The liquid tank hangs under the hub from four fixed posts, and should come away quickly when its chemical changes. We need the piece on the tank that receives a post.

Heights are from the top face of the tank's insert, which is 18 mm across and has an M5 thread in its middle. The post is round, 11.9 mm across, and comes straight down until its end is 6.5 mm up. It has an M4 thread straight across it, 11.5 mm up. Above 32 mm is the hub's plate. The four posts stand 116 mm by 300 mm apart, with their M4 threads along the 300 mm, and the tank is moulded in HDPE.

The full tank weighs 200 N, so each post carries 50 N, or 150 N in a 3 g landing. Someone holds the tank up while the joints are made, so the posts should find their places easily. Spray and wash water get everywhere. 480 a year.

The simplest receiver is a cup that the post drops into. I turn it from 6061-T6 bar, 17 mm across, so that it stands wholly on the insert's 18 mm flange.

Its floor is 3 mm thick with a 5.5 mm hole. A button-head M5 screw fixes it to the tank, and the head rises to 5.75 mm, just under the post's end at 6.5 mm. The bore is 13 mm, with a chamfer at the mouth to lead the post in. A 12 mm bore would give a post only 0.05 mm of room all round, but 20 °C of warming spreads the HDPE about 0.8 mm more than the aluminium hub over 300 mm. That is 0.4 mm at each post, and the four would bind. At 13 mm each has 0.55 mm.

A 4.5 mm hole runs across at 11.5 mm. One M4 screw through it, threaded into the post, carries the load and is all that has to come out. Across the screw, over the 116 mm, warming moves a cup only about 0.15 mm, but a 4.2 mm hole would leave the screw just 0.1 mm all round; 4.5 mm leaves 0.25 mm. Along the screw, a tight head would hold the cup against its post. So the screw is run in until its head touches the cup, then turned back once, which leaves 0.7 mm, and fresh thread lock holds it there. At 150 N the screw bears on two 2 mm walls with 9.4 MPa. The cup is 16 mm high, which leaves 2.25 mm of metal above the hole, where the screw pulls. It is tumbled and anodised red, which makes the release points easy to find.

Without a drain, spray and wash water would stand 6.25 mm deep in the cup, from the floor up to the cross hole, round the M5 screw. A 3 mm hole right across, 4.6 mm up, lets it out. The hole's lower edge is 0.1 mm above the floor, so that the drill spares the screw's seat.

The model, in OpenSCAD:

```openscad
// Hanger foot.

$fn = 96;

CLEAR_5 = 5.5;
EDGE = 0.5;  // lead-in chamfers
HANGER_BORE = 13;  // room for the tank to spread as it warms: the post is 11.9
HANGER_HOLE = 4.5;
HANGER_FOOT_D = 17;
HANGER_FOOT_H = 16;
HANGER_FOOT_T = 3;
HANGER_BOLT_Z = 11.5;
HANGER_DRAIN = 3;
HANGER_DRAIN_Z = 4.6;  // just clear of the floor, where the M5 screw's head sits

// A hole right through the foot along y, at height z.
module cross_bore(d, z) {
    translate([0, 0, z])
        rotate([90, 0, 0])
            cylinder(d = d, h = 2 * HANGER_FOOT_D, center = true);
}

difference() {
    rotate_extrude()
        polygon([
            [CLEAR_5 / 2, 0],
            [HANGER_FOOT_D / 2, 0],
            [HANGER_FOOT_D / 2, HANGER_FOOT_H],
            [HANGER_BORE / 2 + EDGE, HANGER_FOOT_H],
            [HANGER_BORE / 2, HANGER_FOOT_H - EDGE],
            [HANGER_BORE / 2, HANGER_FOOT_T],
            [CLEAR_5 / 2, HANGER_FOOT_T]
        ]);
    cross_bore(HANGER_HOLE, HANGER_BOLT_Z);
    cross_bore(HANGER_DRAIN, HANGER_DRAIN_Z);
}
```
